- Side plate of a bracket in which one leg of a folding push handle pivots and locks. Two cheeks face each other, 26 mm apart.
- Datum: handle pivot, an 8 mm pin.
- Latch bar: 10 mm round, slides 18 mm straight away from the pivot, from 42 to 60 mm, on a line 21° behind vertical.
- Stop pin: 10 mm, at 44.5 mm, 26° ahead of vertical.
- Foot: steel block 86 x 26 x 10 mm between the cheeks, its underside 79 mm below the datum and its middle 8 mm behind it.
- Load: pushing the handle puts 1.6 kN on each cheek through the latch bar, square to its path, and 1.7 kN through the pivot.
- Outdoor use, next to bright plated parts.
- 6,000 a year.

Everything that positions the handle sits in this one plate, so I cut pivot, slot and stop hole together by laser from 4 mm S235. The pivot and stop holes are reamed after the cheeks are welded to their foot, so that they line up across the pair. The bracket is then zinc plated.

The slot is 10.5 mm wide and points at the pivot. A push on the handle therefore presses the bar against the slot's flank and hardly along it, and friction keeps the latch from working itself open. The round bar touches that straight flank only along a line, so the steel yields there until the contact is wide enough: at about 3 x 235 = 700 MPa that is 1,600 / (4 x 700) = 0.6 mm. The dent is 0.6² / (8 x 5) = 0.01 mm deep, which does no harm beside the slot's 0.5 mm of play. At the pivot, where pin and hole are both round, bearing pressure is 1,700 / (8 x 4) = 53 MPa.

The lower edge is 86 mm long, like the foot, and overlaps its full 10 mm height. Above, the plate narrows towards the pivot, with corners rounded to 12 mm because feet and hands come near. There is also a 5 mm hole near the rear edge.

The model, in FreeCAD:

```python
"""Bracket cheek."""

import math

import FreeCAD as App
import Part
from FreeCAD import Vector

LOOSE = 0.5
RAIL_H = 40
RAIL_Z = 270
BASE_TOP = RAIL_Z + RAIL_H / 2
PIVOT = Vector(-574, 0, 369)
CHEEK_T = 4
FOOT_L = 86
FOOT_X = -8
LATCH_D = 10
LATCH_R = 42
LATCH_ANGLE = 21
LATCH_TRAVEL = 18
PIVOT_D, STOP_D, STOP_R, STOP_ANGLE = 8, 10, 44.5, -26


def below(r, angle):
    """A point at r under the origin, swung rearward by angle."""
    a = math.radians(angle)
    return Vector(-r * math.sin(a), 0, -r * math.cos(a))


def hole(d, point):
    return Part.makeCylinder(d / 2, 2 * CHEEK_T, point - Vector(0, CHEEK_T, 0), Vector(0, 1, 0))


rear, front, low = FOOT_X - FOOT_L / 2, FOOT_X + FOOT_L / 2, BASE_TOP - PIVOT.z

slot_r = (LATCH_D + LOOSE) / 2
slot_mid = LATCH_R + LATCH_TRAVEL / 2
slot_half = (LATCH_TRAVEL - LOOSE) / 2
inner = below(slot_mid - slot_half, LATCH_ANGLE)
outer = below(slot_mid + slot_half, LATCH_ANGLE)
along = below(slot_r, LATCH_ANGLE)
side = below(slot_r, LATCH_ANGLE + 90)
slot_wire = Part.Wire([
    Part.Arc(inner + side, inner - along, inner - side).toShape(),
    Part.LineSegment(inner - side, outer - side).toShape(),
    Part.Arc(outer - side, outer + along, outer + side).toShape(),
    Part.LineSegment(outer + side, inner + side).toShape(),
])
slot = Part.Face(slot_wire).extrude(Vector(0, 2 * CHEEK_T, 0))
slot.translate(Vector(0, -CHEEK_T, 0))

outline = [(rear, low), (front, low), (front, -27), (10, 14), (-17, 14), (rear, -27), (rear, low)]
profile = Part.makePolygon([Vector(x, -CHEEK_T / 2, z) for x, z in outline])
cheek = Part.Face(profile).extrude(Vector(0, CHEEK_T, 0))

# every corner but the two at the foot
corners = [
    e for e in cheek.Edges
    if abs(e.tangentAt(e.FirstParameter).y) > 0.99 and e.CenterOfMass.z > low + 1
]
cheek = cheek.makeFillet(12, corners)

cheek = cheek.cut(slot)
cheek = cheek.cut(hole(PIVOT_D, Vector(0, 0, 0)))
cheek = cheek.cut(hole(STOP_D, below(STOP_R, STOP_ANGLE)))
cheek = cheek.cut(hole(5, Vector(-40, 0, -38)))

result = cheek
Part.show(result)
```
